This small spindle, 3,000 a year, couples a motor shaft to a glass code disc at up to 3,000 rpm, and must come off again for service. From its front face, the shaft's 1:10 taper enters at 11.92 mm diameter and ends 10 mm in, with an M4 thread in its end. Two bearings of 17 mm bore and 5 mm width, with a 0.3 mm shim between them, are pressed on from the front; the disc, 50 × 16 × 1 mm, lies at 16.5 mm under a ring magnet of 16 mm bore, 2 mm thick, whose field is read from outside, and must be centred optically as it is glued. All behind the bearings has to pass a 23.5 mm bore before the disc is fitted.

Taper and bearing journal decide how true the disc runs, so both are turned in one chucking. Stainless 303 cuts well, does not rust and barely disturbs the magnet's field.

The journal is 17.01 mm for a press fit and 10.3 mm long, for two bearings and the shim. A 19.6 mm shoulder stops the inner ring. Behind it a rim of 23 mm, 2.5 mm thick, carries the disc and still passes the 23.5 mm bore.

The disc's seat is 15.8 mm, 0.2 mm under the disc's bore, so the disc can be moved until its tracks run true, and then glued. The hub ends at 19.5 mm, level with the magnet.

The taper bore is 11 mm deep, 1 mm more than the stub, so the hub seats on the cone. The hole behind it has an M5 thread: the M4 screw passes through to draw the hub on, and an M5 screw pushes it off.

CAD program (build123d, mm):

```python
"""Encoder hub. An M5 screw in its end jacks it off the taper. The disc has room on it, to be centred on its tracks under a microscope before its glue sets."""

from build123d import *

FLANGE_T = 20
FRAME_L = 187
FRAME_END = FLANGE_T + FRAME_L
HOUSING_L = 39
HOUSING_END = FRAME_END + HOUSING_L
BRACKET_L = 22
BRACKET_END = HOUSING_END + BRACKET_L
BRAKE_SEAT = 2
REAR_BEARING, REAR_BEARING_X = (30, 62, 16), HOUSING_END + BRAKE_SEAT + 0.5  # 6206
REAR_BEARING_END = REAR_BEARING_X + REAR_BEARING[2]
STUB_D = 12
STUB_TAPER = 0.1
STUB_X = REAR_BEARING_END + 3.7
STUB_END = BRACKET_END + 11
ENCODER_BEARING, ENCODER_X = (17, 26, 5), BRACKET_END + 1  # two 6803; the hub is measured from their front
BEARING_SHIM = (17.1, 20, 0.3)  # between their inner rings: it keeps the outer rings apart, so that these can be preloaded
ENCODER_HUB_SHOULDER_D, ENCODER_HUB_RIM, ENCODER_HUB_L, DISC_SEAT, JACK_THREAD = 19.6, (23, 2.5), 19.5, 16.5, 5  # the rim passes through the 23.5 mm bore
CODE_DISC = (16, 50, 1)
CENTRING_PLAY = 0.2


def half_section(points):
    """The (radius, z) outline of a round piece, ready to revolve about z."""
    with BuildSketch(Plane.XZ) as section:
        Polygon(*points, align=None)
    return section.sketch


def taper_r(x):
    return (STUB_D - STUB_TAPER * (x - STUB_X)) / 2


JOURNAL_D = ENCODER_BEARING[0] + 0.01
JOURNAL_L = 2 * ENCODER_BEARING[2] + BEARING_SHIM[2]
TAPER_DEEP = STUB_END + 1 - ENCODER_X
DISC_SEAT_R, HUB_RIM_R, HUB_RIM_FRONT = (CODE_DISC[0] - CENTRING_PLAY) / 2, ENCODER_HUB_RIM[0] / 2, DISC_SEAT - ENCODER_HUB_RIM[1]
ENCODER_HUB_BACK = [(DISC_SEAT_R - 0.3, ENCODER_HUB_L), (DISC_SEAT_R, ENCODER_HUB_L - 0.3), (DISC_SEAT_R, DISC_SEAT), (HUB_RIM_R, DISC_SEAT)]
ENCODER_HUB_FRONT = [(JOURNAL_D / 2 - 0.3, 0), (JOURNAL_D / 2, 0.3), (JOURNAL_D / 2, JOURNAL_L), (ENCODER_HUB_SHOULDER_D / 2, JOURNAL_L),
                     (ENCODER_HUB_SHOULDER_D / 2, HUB_RIM_FRONT), (HUB_RIM_R, HUB_RIM_FRONT)]
ENCODER_HUB_BORE = [(taper_r(ENCODER_X) + 0.4, 0), (taper_r(ENCODER_X + 0.4), 0.4), (taper_r(ENCODER_X + TAPER_DEEP), TAPER_DEEP), (JACK_THREAD / 2, TAPER_DEEP)]

with BuildPart() as hub:
    revolve(half_section([*ENCODER_HUB_FRONT, *ENCODER_HUB_BACK[::-1], (JACK_THREAD / 2, ENCODER_HUB_L), *ENCODER_HUB_BORE[::-1]]), Axis.Z)

result = hub.part
```
